Job: bring kerosene into a small turbine's casing and share it evenly among six burner tubes. Datum is the shaft's axis and the front face of the casing's end wall, backward positive. The supply enters through a 4.2 mm hole in the 21 mm thick wall, at radius 92.9 mm. An O-ring for 4 mm pipe seals it there, squeezed by 0.3 mm, and a compression elbow for 4 mm pipe needs 8 mm of pipe ahead of the wall. The burner tubes open at +39, on radius 66 mm, every 60 degrees, the first 57 degrees anticlockwise from the hole, seen from behind. Each is fed by a needle 1 mm outside and 0.5 mm inside. A stainless pin, 2.9 mm thick and 4 mm long, closes the far end of the supply. Three brackets, at 60, 180 and 300 degrees from the hole, offer faces at radius 68 mm. Flow is 26 kg an hour; the air around is below 200 °C. Twenty a year.

One bent tube does it all, with no joint between the inlet and the last needle. The elbow and seal fix 4 mm outside; a 0.5 mm wall leaves a 3 mm bore. In 304 it stands the heat and brazes well.

The inlet runs straight through the wall from 8 mm ahead of it, turns on an 8 mm radius and meets the ring at a tangent. The ring has its centre line at radius 66 mm, directly under the burner tubes, and at +31 mm, about midway between end wall and burner tubes. Its rim then touches the brackets. It sweeps 325 degrees, past the sixth needle, and leaves room for the inlet. The 2.9 mm pin is brazed 3 mm deep into its far end, with a gap of 0.05 mm a side for the braze, before any fuel is let in. The bore has six times the area of all the needles together, so most of the fuel would pour out of an open end.

Six 1.05 mm holes through one wall seat the needles. Fuel moves at about 1.3 m/s in the tube but 7.6 m/s in the needles, so the needles set the shares, not their place on the ring.

The inlet's end is ground to an 18 degree taper 1 mm long. It narrows the tip by 0.32 mm a side, just more than the O-ring's squeeze, so it enters without cutting the rubber.

CAD program (CadQuery, mm):

```python
"""Fuel ring. z runs backward along the shaft; the front face of the end wall, the brief's zero, is at z = 29."""

from math import atan2, cos, degrees, hypot, radians, sin, tan
import cadquery as cq

DISC_Z = 29
VANES = 12
VANE_TIP_R = 56
VANE_ANGLE = 68
VANE_PIPE_AT = 56
FUEL_VANE = 0
STICKS = 6
STICK_R = 66
PIPE_D = 4
PIPE_WALL = 0.5
PIPE_BEND = 8
PIPE_END = DISC_Z - 8
RING_Z = 60
RING_SWEEP = 325  # the bore at the far end takes the pin, 2.9 x 4, brazed in 3 deep
PIPE_LEAD, PIPE_LEAD_ANGLE = 1, 18  # a taper, its edges polished round, leads the pipe through its O-ring (ISO 3601-2)


def polar(r, angle):
    return r * cos(radians(angle)), r * sin(radians(angle))


def on_vane(along, vane=0):
    """A point on the middle line of one of the air vanes inside the end wall; the pipe's hole runs through a vane."""
    turn = vane * 360 / VANES
    (x0, y0), (x1, y1) = polar(VANE_TIP_R, turn), polar(along, turn + VANE_ANGLE)
    return x0 + x1, y0 + y1


PIPE_HOLE = on_vane(VANE_PIPE_AT, FUEL_VANE)
PIPE_R = hypot(*PIPE_HOLE)
FUEL_ANGLE = degrees(atan2(PIPE_HOLE[1], PIPE_HOLE[0]))
RING_TAIL = (PIPE_R ** 2 - STICK_R ** 2) ** 0.5
RING_START = FUEL_ANGLE + degrees(atan2(RING_TAIL, STICK_R))
STICK_ANGLES = [RING_START + 12 + k * 360 / STICKS for k in range(STICKS)]
STICK_HOLES = [polar(STICK_R, a) for a in STICK_ANGLES]
PIPE_TAPER = [(PIPE_D / 2 - PIPE_LEAD * tan(radians(PIPE_LEAD_ANGLE)), PIPE_END), (PIPE_D / 2, PIPE_END + PIPE_LEAD)]


def pipe(corners, hoop):
    """4 x 0.5 tube from its tapered end through a bend at the middle corner, and on round the fuel ring."""
    start, corner, tangent = (cq.Vector(*p) for p in corners)
    bend_in = corner + (start - corner).normalized() * PIPE_BEND
    bend_out = corner + (tangent - corner).normalized() * PIPE_BEND
    middle = cq.Vector(*polar(STICK_R, RING_START + hoop / 2), RING_Z)
    end = cq.Vector(*polar(STICK_R, RING_START + hoop), RING_Z)
    path = cq.Wire.assembleEdges([
        cq.Edge.makeLine(start, bend_in),
        cq.Edge.makeTangentArc(bend_in, corner - start, bend_out),
        cq.Edge.makeLine(bend_out, tangent),
        cq.Edge.makeThreePointArc(tangent, middle, end),
    ])
    tube = (
        cq.Workplane("XY", origin=corners[0])
        .circle(PIPE_D / 2)
        .circle(PIPE_D / 2 - PIPE_WALL)
        .sweep(path, transition="transformed")
    )
    taper = (
        cq.Workplane("XZ", origin=(start.x, start.y, 0))
        .polyline(PIPE_TAPER + [(PIPE_D, PIPE_END + PIPE_LEAD), (PIPE_D, PIPE_END)])
        .close()
        .revolve(360, (0, 0), (0, 1))
    )
    return tube.cut(taper)


FUEL_CORNERS = [(*PIPE_HOLE, PIPE_END), (*PIPE_HOLE, RING_Z), (*polar(STICK_R, RING_START), RING_Z)]
NEEDLE_D = 1


def make_fuel_ring():
    needle_holes = (
        cq.Workplane("XY", origin=(0, 0, RING_Z + PIPE_D / 2))
        .pushPoints(STICK_HOLES)
        .circle((NEEDLE_D + 0.05) / 2)
        .extrude(-PIPE_D / 2)
    )
    return pipe(FUEL_CORNERS, RING_SWEEP).cut(needle_holes)


result = make_fuel_ring()
```
